- A camera yoke swings on this fixed shaft by up to 30° each way. Datum: the shaft's middle.
- Two ball bearings, 6 x 13 x 5 mm, sit in the yoke with their outer faces 10 mm to each side of the datum. Their inner rings stay still with the shaft.
- Two support plates have their inner faces 15 mm to each side, each with a 3.4 mm hole on the axis.
- Loose sleeves, 5 mm long with a 6.1 mm bore, fill the space between bearing and plate.
- Load: 40 N across the shaft, shared by the bearings.
- No play is allowed along the axis, since it would show in the picture.
- Outdoors, with no seals beyond the bearings' own shields. 100 a year.

Everything on this shaft should clamp into one solid stack. I turn it with a raised collar in the middle, 8 mm in diameter and 9.9 mm long, for the inner rings to stand against. The bearings leave 10 mm between them, so the collar lets the rings be drawn together by 0.1 mm, which takes out their play.

The shaft is 29.4 mm long, 0.3 mm short of each plate. An M3 screw in each end pulls the plate on to the sleeve, the sleeve on to the ring and the ring on to the collar, before the plate can bottom on the shaft. With the ring on the collar 0.25 mm is left at each end. A ring of the normal class may be 0.12 mm narrow, which still leaves 0.13 mm; with a shaft of 29.8 mm only 0.05 mm would be left, and the plate could meet the shaft 0.07 mm too soon.

The journals are 5.97 mm: they slip into the bearings by hand, and retaining compound fills the 0.03 mm. Stainless 303 turns cleanly and needs no coating that would change that fit. Strength is no issue: 20 N x 7.5 mm in a journal drilled for M3 gives about 8 MPa.

The model, in OpenSCAD:

```openscad
// Roll shaft.

$fn = 96;

PITCH = [[2, 0.4], [2.5, 0.45], [3, 0.5], [4, 0.7], [6, 1]];
BEARING_BORE = 6;
BEARING_W = 5;
SHAFT_COLLAR = 8;
JOURNAL = BEARING_BORE - 0.03;  // slip fit, filled with retaining compound
THREAD_DEEP = 7;
HUB_GAP = 30;
YOKE_GAP = 20;

SHAFT_L = HUB_GAP - 0.6;  // short enough that the plates clamp the narrowest rings
CHAMFER = 0.3;
eps = 0.01;


// A blind hole down from the origin.
module sunk(diameter, depth) {
    translate([0, 0, -depth])
        cylinder(d = diameter, h = depth + eps);
}


// A blind metric thread down from the origin, drilled three pitches deeper.
module tapped(size, depth) {
    pitch = lookup(size, PITCH);
    sunk(size, depth);
    sunk(size - pitch, depth + 3 * pitch);
}


// A cylinder centred on the origin, with both ends chamfered.
module chamfered_rod(diameter, length, c) {
    hull() {
        cylinder(d = diameter, h = length - 2 * c, center = true);
        cylinder(d = diameter - 2 * c, h = length, center = true);
    }
}


module shaft() {
    difference() {
        union() {
            chamfered_rod(JOURNAL, SHAFT_L, CHAMFER);
            cylinder(d = SHAFT_COLLAR, h = YOKE_GAP - 2 * BEARING_W - 0.1, center = true);
        }
        for (a = [0, 180])
            rotate([a, 0, 0])
                translate([0, 0, SHAFT_L / 2])
                    tapped(3, THREAD_DEEP);
    }
}

shaft();
```
